An electronics box of about 1 kg with its leads hangs under the upper shelf of a warehouse vehicle. The datum is the top and centreline of the beam that carries it, 40 x 40 mm with a slot for M6 nuts on top. A 28 mm pipe runs below the beam, its centre 130 mm down and 26 mm outboard. The box is 130 mm high, and its top is 165 mm down, with M5 threads 12 mm outboard and 4 mm inboard. Totes pass 37 mm above the beam. Driving shocks push the box sideways with up to 30 N, and the holder is fitted from inboard. Production is 20 a year.

The pipe lies between beam and box, so the hanger is a C that is open outboard and passes round both. It is laser-cut, bent twice and zinc plated, 50 mm wide.

The upper leg lies on the beam under one M6 screw and stands 8 mm high with its head, well below the totes. The web runs 6 mm beside the beam, just enough to keep the 5 mm inside bend off the beam's edge. The lower leg carries the box on two M5 screws and passes 16 mm under the pipe.

Swing decides the thickness. At 30 N the lower end of a 4.76 mm web moves about 0.8 mm; 3 mm sheet would let it move nearly 3 mm. Stress is low: 30 N x 230 mm over 189 mm³ is 37 MPa.

The part in FreeCAD (millimetres):

```python
"""Box hanger. The beam that carries it is the bearer at x = -330, with its top at z = 60; x points inboard and z up."""

import FreeCAD as App
import Part
from FreeCAD import Vector
import math

T_SIDE = 4.76
R_SIDE = 5
CLEAR = {3: 3.4, 4: 4.5, 5: 5.5, 6: 6.6, 8: 9, 10: 10.5, 12: 13.5}  # clearance holes, by thread
BAR = 40
BEARERS_U = (-330, 0, 330)
UPPER_SEAT = 1.5 * BAR  # top of the bearers
LANE_BOX = (130, 80, 130)
LANE_BOX_AT = (-288, 1170, -170)
BOX_SCREWS_U = (-342, -326)


def bend(x, y, z, r, way):
    """A quarter arc about (x, z), from above (way = 1) or below (way = -1) to the +x side."""
    d = r * math.sqrt(0.5)
    return Part.Arc(Vector(x, y, z + way * r), Vector(x + d, y, z + way * d), Vector(x + r, y, z)).toShape()


u, drop = BEARERS_U[0], LANE_BOX_AT[2] + LANE_BOX[2] / 2
web = u + BAR / 2 + R_SIDE + 1
end = u - BAR / 2
bend_x = web - R_SIDE
bend_top = UPPER_SEAT - R_SIDE
bend_low = drop + T_SIDE + R_SIDE
r_out = R_SIDE + T_SIDE

section = Part.Wire([
    Part.makeLine(Vector(end, -25, UPPER_SEAT), Vector(bend_x, -25, UPPER_SEAT)),
    bend(bend_x, -25, bend_top, R_SIDE, 1),
    Part.makeLine(Vector(web, -25, bend_top), Vector(web, -25, bend_low)),
    bend(bend_x, -25, bend_low, R_SIDE, -1),
    Part.makeLine(Vector(bend_x, -25, drop + T_SIDE), Vector(end, -25, drop + T_SIDE)),
    Part.makeLine(Vector(end, -25, drop + T_SIDE), Vector(end, -25, drop)),
    Part.makeLine(Vector(end, -25, drop), Vector(bend_x, -25, drop)),
    bend(bend_x, -25, bend_low, r_out, -1),
    Part.makeLine(Vector(web + T_SIDE, -25, bend_low), Vector(web + T_SIDE, -25, bend_top)),
    bend(bend_x, -25, bend_top, r_out, 1),
    Part.makeLine(Vector(bend_x, -25, UPPER_SEAT + T_SIDE), Vector(end, -25, UPPER_SEAT + T_SIDE)),
    Part.makeLine(Vector(end, -25, UPPER_SEAT + T_SIDE), Vector(end, -25, UPPER_SEAT)),
])
hanger = Part.Face(section).extrude(Vector(0, 50, 0))

hanger = hanger.cut(Part.makeCylinder(CLEAR[6] / 2, T_SIDE, Vector(u, 0, UPPER_SEAT)))
for x in BOX_SCREWS_U:
    hanger = hanger.cut(Part.makeCylinder(CLEAR[5] / 2, T_SIDE, Vector(x, 0, drop)))

result = hanger
Part.show(result)
```
